- Closes the top of a truck's single-acting lift cylinder, guides its ram and stops its piston at full lift.
- Datum: the barrel's top end, 65 mm outside.
- Barrel inside: M56 × 1.5 thread for 18 mm, a 3 mm relief, an 8 mm cone, then a 50 mm bore.
- The piston must stop 40 mm below the datum. It then presses with 31.4 kN.
- Ram: 36 mm, hard chromed, sliding 122.6 mm each lift with some side load.
- No oil pressure above the piston, but its air has to get out and back in on every stroke. Leaked oil should stay in, and warehouse dust out.
- Breather: a bought sintered vent, with an M5 thread 5 mm long and an 8 mm hexagon.
- Must be removable for new seals.
- 1,200 per year.

Cast iron runs well on a chromed ram, so the gland guides it directly, without a separate bush. It is turned from continuous-cast tube. The 36.08 mm bore guides over 51 mm, and a wiper sits above it in a 44 mm seat.

The body reaches 40 mm into the barrel and its lower face is the stop: 31.4 kN on about 840 mm² is 37 MPa, and 54 MPa in the thinner wall behind the O-ring groove. The M56 thread engages over 15 mm, about 12 MPa on its cylinder. An O-ring groove of 45.2 mm lies in the plain part, below the barrel's cone.

Air leaves through a groove 3 mm wide and about 1 mm deep, broached along the bore, and then through an M5 breather hole in the flange. The hole is above the barrel, so no seal ever slides over it. The sintered vent, screwed straight into it, would keep dust out but not leaked oil in: at full lift the groove, the hole and the clearances hold less than 1 cm³, and the piston would push any more out through the vent. So the hole takes an M5 hose nipple, set in thread sealant, and the vent sits in the cap of a catch bottle. The truck's designer is asked for the bottle, of 100 cm³ and emptied at each service, and for a hose to it with 20 mm of slack, as the cylinder tilts while it lifts. The hose ends under the bottle's cap, above the oil, so the piston draws air back and leaves the oil there. It is pulled off the nipple before the gland is unscrewed. The model below is of the gland alone. Two 5 mm holes in the top take a pin spanner.

The part in build123d (millimetres):

```python
"""Cylinder gland. z = 0 is its lower face, which stops the piston, and z points up; the barrel's top end, the brief's datum, lies at z = 40."""

from math import acos, sin, tan
from build123d import *

BORE = 50
BARREL_D = 65
RAM_D = 36
GLAND = (56, 1.5, 18, 40, 18)


def outline(corners):
    """A face through corners (x, y) or (x, y, radius)."""
    points, edges, ends = [Vector(c[0], c[1]) for c in corners], [], []
    for k, (c, p) in enumerate(zip(corners, points)):
        a, b = (points[k - 1] - p).normalized(), (points[(k + 1) % len(points)] - p).normalized()
        if len(c) > 2 and c[2]:
            half = acos(a.dot(b)) / 2
            ends.append((p + a * (c[2] / tan(half)), p + (a + b).normalized() * (c[2] / sin(half) - c[2]), p + b * (c[2] / tan(half))))
        else:
            ends.append((p,))
    for here, after in zip(ends, ends[1:] + ends[:1]):
        if len(here) == 3:
            edges.append(Edge.make_three_point_arc(*here))
        if (after[0] - here[-1]).length > 1e-5:
            edges.append(Edge.make_line(here[-1], after[0]))
    return facing_up(Face(Wire(edges)))


def facing_up(face):
    return face if face.normal_at().Z > 0 else -face


def oblong(x0, x1, y0, y1, r=0):
    return outline([(x0, y0, r), (x1, y0, r), (x1, y1, r), (x0, y1, r)])


def disc(d, x=0, y=0):
    return Pos(x, y) * Face(Wire.make_circle(d / 2))


def lathe(profile):
    """A half section (radius, z), to be revolved about Z."""
    return Plane.XZ * outline(profile)


def level(z):
    return Plane.XY.offset(z)


def side_view(x):
    """Sketch plane (y, z) at x; it extrudes toward +x."""
    return Plane.YZ.offset(x)


def holes(d, points, plane, depth):
    """Holes in the piece being built, at points of a plane and along its normal."""
    extrude([plane * disc(d, *p) for p in points], amount=depth, mode=Mode.SUBTRACT)


def cut(face, depth):
    extrude(face, amount=depth, mode=Mode.SUBTRACT)


RING_GROOVE = (45.2, 4, 8)
WIPER = (44, 7)
RELIEF = 3
GLAND_NECK = 53.4
SPANNER_HOLES = [(0, 28), (0, -28)]
AIR_GROOVE, BREATHER_Z = (3, 1), GLAND[3] + 5.5  # the breather hole takes the nipple of the catch bottle's hose

thread, _, threaded, inside, flange_t = GLAND
r, bore, (groove, start, end) = BORE / 2 - 0.04, RAM_D / 2 + 0.04, RING_GROOVE
top = inside + flange_t
with BuildPart() as gland:
    revolve(lathe([(bore, 0), (r - 0.6, 0), (r, 0.6), (r, start), (groove / 2, start), (groove / 2, end), (r, end), (r, inside - threaded), (thread / 2 - 1, inside - threaded), (thread / 2, inside - threaded + 1), (thread / 2, inside - RELIEF),
                   (GLAND_NECK / 2, inside - RELIEF), (GLAND_NECK / 2, inside), (BARREL_D / 2, inside), (BARREL_D / 2, top), (WIPER[0] / 2, top), (WIPER[0] / 2, top - WIPER[1]), (bore, top - WIPER[1])]))
    holes(5, SPANNER_HOLES, level(top), -6)
    cut(oblong(0, RAM_D / 2 + AIR_GROOVE[1], -AIR_GROOVE[0] / 2, AIR_GROOVE[0] / 2), top)
    holes(5, [(0, BREATHER_Z)], side_view(0), BARREL_D)

result = gland.part
```
